The lower arm of a welding robot has an open channel down one side with two cable conduits in it. Design the part that closes the channel. Take x from the channel's centre line and z upwards from the shoulder axis.
- The arm is 134 mm wide, the channel 98 mm; the side walls' faces are flat from about z = 118 to 465.
- M5 threads in the walls at x = ±55, z = 140, 294 and 450.
- The top and bottom pairs also hold two brackets with 3 mm feet, which sit on top of this part.
- A plastic block behind it presses the conduits into the channel by 2 mm. It hangs on two M4 screws at x = ±38, z = 205, which pass through from outside.
- It comes off whenever a cable is changed. Weld spatter lands on it. 1,500 a year.

Since spatter lands here and the part comes off for every cable change, I use sheet steel: 2 mm DC01, laser cut flat and painted. No bends are needed, because the walls give a flat seat.

The cover is 122 mm wide, so its edges stop 6 mm inside the arm's edges and don't catch. It runs from z = 124 to 464, the flat part of the walls. Both ends are set back a few millimetres between the corners.

Six 5.5 mm holes match the wall threads. The top and bottom screws hold the brackets too, so these need no threads of their own in the arm. Two 4.5 mm holes at ±38 mm take the screws of the conduit block. The block thus comes away with the cover, and the conduits are free as soon as six screws are out.

The model, in CadQuery:

```python
"""Arm cover, drawn lying flat: x runs from the arm's edge, so the channel's centre line is at x = 67; y is the height above the shoulder axis, and z points out of the arm."""

import cadquery as cq

CLEAR = {3: 3.4, 4: 4.5, 5: 5.5, 6: 6.6, 8: 9, 10: 11, 12: 13.5, 16: 18}
LID = 2

BRIDGE_SPAN = 110
ARM_WAIST = 134
ARM_MIDDLE = ARM_WAIST / 2
ARM_COVER_Z, ARM_COVER_ROWS, CLEAT_Z = (124, 464), (140, 294, 450), 205
ARM_COVER_POINTS = [(ARM_MIDDLE + x, z) for z in ARM_COVER_ROWS for x in (-BRIDGE_SPAN / 2, BRIDGE_SPAN / 2)]
CLEAT_SCREWS = (-38, 38)
CLEAT_POINTS = [(ARM_MIDDLE + x, CLEAT_Z) for x in CLEAT_SCREWS]

(z0, z1), x0, x1 = ARM_COVER_Z, 6, ARM_WAIST - 6
shape = [(x0, z0), (x0 + 16, z0), (x0 + 30, z0 + 6), (x1 - 30, z0 + 6), (x1 - 16, z0), (x1, z0),
         (x1, z1), (x1 - 16, z1), (x1 - 30, z1 - 4), (x0 + 30, z1 - 4), (x0 + 16, z1), (x0, z1)]

result = (
    cq.Workplane("XY")
    .polyline(shape)
    .close()
    .extrude(LID)
    # inner corners of the two recessed ends
    .edges("|Z")
    .filter(lambda e: x0 + 29 < e.Center().x < x1 - 29)
    .fillet(8)
    # outer corners
    .edges("|Z")
    .filter(lambda e: e.Center().x < x0 + 17 or e.Center().x > x1 - 17)
    .fillet(4)
    .faces(">Z")
    .workplane(origin=(0, 0, LID))
    .pushPoints(ARM_COVER_POINTS)
    .hole(CLEAR[5])
    .pushPoints(CLEAT_POINTS)
    .hole(CLEAR[4])
)
```
